- First wheel after a servo's motor, so the fastest: 2,330 rpm, with 0.0112 N m at stall
- Runs on a fixed 1.5 mm hardened pin. Datum: pin axis, z = 0 on the pad beneath
- Motor pinion: brass, 9 teeth, module 0.3, shift +0.4, 9.0 mm away, z = -0.15 to 1.35; reduction 5.67:1
- Next wheel: acetal, 50 teeth, module 0.3, shift -0.4, directly above the motor pinion, z = 1.45 to 3.15; reduction 5:1
- Another gear rests on this one's top end; its lower face is at z = 3.55
- Must drop in from above past a post whose flat stands 7.88 mm from the axis
- Should run quietly; air from dry to humid; greased
- 100,000 a year

Speed matters here more than strength: the motor pinion pushes with only 0.0112 N m / 7.65 mm = 1.5 N. The gear's own ten-tooth pinion bears more: 0.0112 N m / 1.5 mm = 7.5 N. Where one tooth bears this alone, it acts 0.32 mm above a root 0.57 mm thick, over the next wheel's 1.7 mm face: 6 x 7.5 N x 0.32 mm / (1.7 mm x (0.57 mm)²) = 26 MPa at stall, the root's notch left out. Damp nylon yields at about 45 MPa. So unfilled nylon is strong enough, and it damps the noise of a brass pinion at 13,200 rpm. It is injection moulded with both sets of teeth in one piece.

Nylon swells in damp air, so the 51-tooth wheel has a profile shift of -0.5. Against the pinion's +0.4 this leaves extra room in the mesh. At 15.6 mm across, the wheel passes the post with 0.1 mm to spare.

The wheel's face is 1.0 mm, which leaves 0.4 mm under the next wheel. Above it stands a ten-tooth pinion, module 0.3, with 0.47 mm of nylon between its roots and the 1.52 mm bore. The whole gear is 3.45 mm high, so 0.05 mm of end play remains at each end. The gate's stub is sunk in a 0.2 mm well on the underside.

The model, in build123d:

```python
"""First gear; z = 0 is the wheel's underside, 0.05 above the pad."""

from math import acos, cos, pi, radians, sin, tan
from build123d import *

FIRST_CENTRES = 9.0
LEAD_IN = 0.3
EDGE = 0.2
PAD_Z = 22.05
PRESSURE_ANGLE = 20
MESH_1 = (0.3, (9, 0.4, 0.9, 0.4), (51, -0.5, 0.95, 0.4), FIRST_CENTRES, 0.08)
MESH_2 = (0.3, (10, 0.4, 0.95, 0.3), (50, -0.4, 1, 0.2), FIRST_CENTRES, 0.05)
GEAR_GAP = 0.4  # between overlapping wheels; their end floats take half of it at most
END_PLAY = 0.05
FACE_1 = 1.0
FACE_2 = 1.7
WHEEL_1_Z = PAD_Z + END_PLAY
WHEEL_2_Z = WHEEL_1_Z + FACE_1 + GEAR_GAP
WHEEL_4_Z = WHEEL_2_Z + FACE_2 + GEAR_GAP
GATE_WELL_D = 2.0
GATE_WELL_H = 0.2
FIRST_GATE_X = 3.2
CENTRE_PIN_D = 1.5
PIN_RUN_PLAY = 0.02
MODULE, PINION, WHEEL, CENTRES, BACKLASH = range(5)
UP = (Align.CENTER, Align.CENTER, Align.MIN)
DOWN = (Align.CENTER, Align.CENTER, Align.MAX)


def level(z):
    return Plane.XY.offset(z)


def tip_radius(mesh, member):
    count, shift, addendum, _ = mesh[member]
    return mesh[MODULE] * (count / 2 + addendum + shift)


def teeth(mesh, member):
    """The outline of a mesh's pinion or wheel, with one tooth on +x; each root is one arc, tangent to both its flanks."""
    module, (count, shift, _, root_play) = mesh[MODULE], mesh[member]
    alpha, pitch = radians(PRESSURE_ANGLE), 2 * pi / count
    base, tip = module * count / 2 * cos(alpha), tip_radius(mesh, member)
    root = mesh[CENTRES] - tip_radius(mesh, WHEEL if member == PINION else PINION) - root_play * module
    half_at_base = (pi / 2 + 2 * shift * tan(alpha) - mesh[BACKLASH] / 2 / module) / count + tan(alpha) - alpha
    slope = lambda r: acos(min(base / r, 1))
    half = lambda r: half_at_base - tan(slope(r)) + slope(r)
    foot = root
    for _ in range(12):
        gap = pitch / 2 - half(foot)
        foot = root / (cos(gap) - sin(gap) * tan(pi / 4 - (slope(foot) + gap) / 2))
    radii = [foot + (tip - foot) * (k / 5) ** 1.5 for k in range(6)]
    point = lambda r, angle: (r * cos(angle), r * sin(angle))
    with BuildSketch() as sketch:
        with BuildLine():
            for k in range(count):
                rise, fall = ([point(r, k * pitch + side * half(r)) for r in radii] for side in (-1, 1))
                Spline(rise)
                ThreePointArc(rise[-1], point(tip, k * pitch), fall[-1])
                Spline(fall[::-1])
                ThreePointArc(fall[0], point(root, (k + 0.5) * pitch), point(foot, (k + 1) * pitch - half(foot)))
        make_face()
    return sketch.sketch


def lead_in(diameter, size=LEAD_IN):
    """A cone that chamfers a hole's mouth at z = 0, the hole running down."""
    with BuildPart() as cone:
        Cone(diameter / 2, diameter / 2 + size, size, align=DOWN)
    return cone.part


bore = CENTRE_PIN_D + PIN_RUN_PLAY
wheel, pinion, mouth = teeth(MESH_1, WHEEL), teeth(MESH_2, PINION), lead_in(bore, EDGE)
height = WHEEL_4_Z - END_PLAY - WHEEL_1_Z
with BuildPart() as part:
    with BuildSketch():
        add(wheel)
    extrude(amount=FACE_1)
    with BuildSketch(level(FACE_1)):
        add(pinion)
    extrude(amount=height - FACE_1)
    Cylinder(bore / 2, height, align=UP, mode=Mode.SUBTRACT)
    add(mouth, rotation=(180, 0, 0), mode=Mode.SUBTRACT)
    with Locations((FIRST_GATE_X, 0)):
        Cone(GATE_WELL_D / 2, GATE_WELL_D / 2 - GATE_WELL_H, GATE_WELL_H, align=UP, mode=Mode.SUBTRACT)

result = part.part
```
